Each outer wing panel of a drone plugs on with a main tube. A second, smaller member stops the panel from twisting round that tube and takes the screw that keeps it from sliding off.

All distances are from the joint face, along the second member. This lies parallel to the main tube, nearly 2° off square to that face.
- Panel side: glued into 10.3 mm holes in two 4 mm plywood ribs, whose far faces lie at 4 and 52 mm. Free space beyond the second rib: 15 mm.
- Wing side: slides into a blind 10.3 mm bore, 27.5 mm deep, at every assembly.
- An M4 locking screw enters from above, 17.5 mm inside the bore.
- The main tube is 90 mm away. Twist of 7 N·m puts about 80 N across the joint.
- Outdoor use, frequent rigging.
- Two per aircraft, 80 a year.

Bright 10 mm aluminium bar already has the right diameter for the bores, so turning is only facing and chamfering. Shear is no issue: 80 N over 78 mm² is 1 MPa. The diameter is there for the cross thread, which leaves 3 mm of metal on either side of the M4 hole.

The pin is 84 mm long: 26.5 mm for the bore and 57.5 mm for the panel, which takes it 5.5 mm past the second rib. Two ribs nearly 50 mm apart hold it parallel to the main tube.

The free end stops 1 mm short of the floor of the bore. A pin of 85 mm would reach the floor with no clearance, so grit, or a pin glued in slightly too far out, would hold the joint open.

A 1 mm chamfer on the free end finds the bore. The M4 thread goes right through, 9 mm from that end, and is tapped in a jig. A metal thread outlasts one cut in plastic when the panel is rigged often.

The part in CadQuery (millimetres):

```python
"""Lock pin. Locates an outer panel and takes its lock screw.

The origin is the middle of the end that is glued into the panel. z runs toward the wing and meets the joint face at 57.5; x points up.
"""

import cadquery as cq

LOCK_D = 10
LOCK_LENGTH = 84  # ends 1 short of the bore's floor
LOCK_HOLE = 9  # from the free end
LOCK_LEAD = 1

pin = cq.Workplane("XY").circle(LOCK_D / 2).extrude(LOCK_LENGTH).faces(">Z").edges().chamfer(LOCK_LEAD)
bore = (
    cq.Workplane("YZ")
    .center(0, LOCK_LENGTH - LOCK_HOLE)
    .circle(4 / 2)
    .extrude(LOCK_D, both=True)
)

result = pin.cut(bore)
```
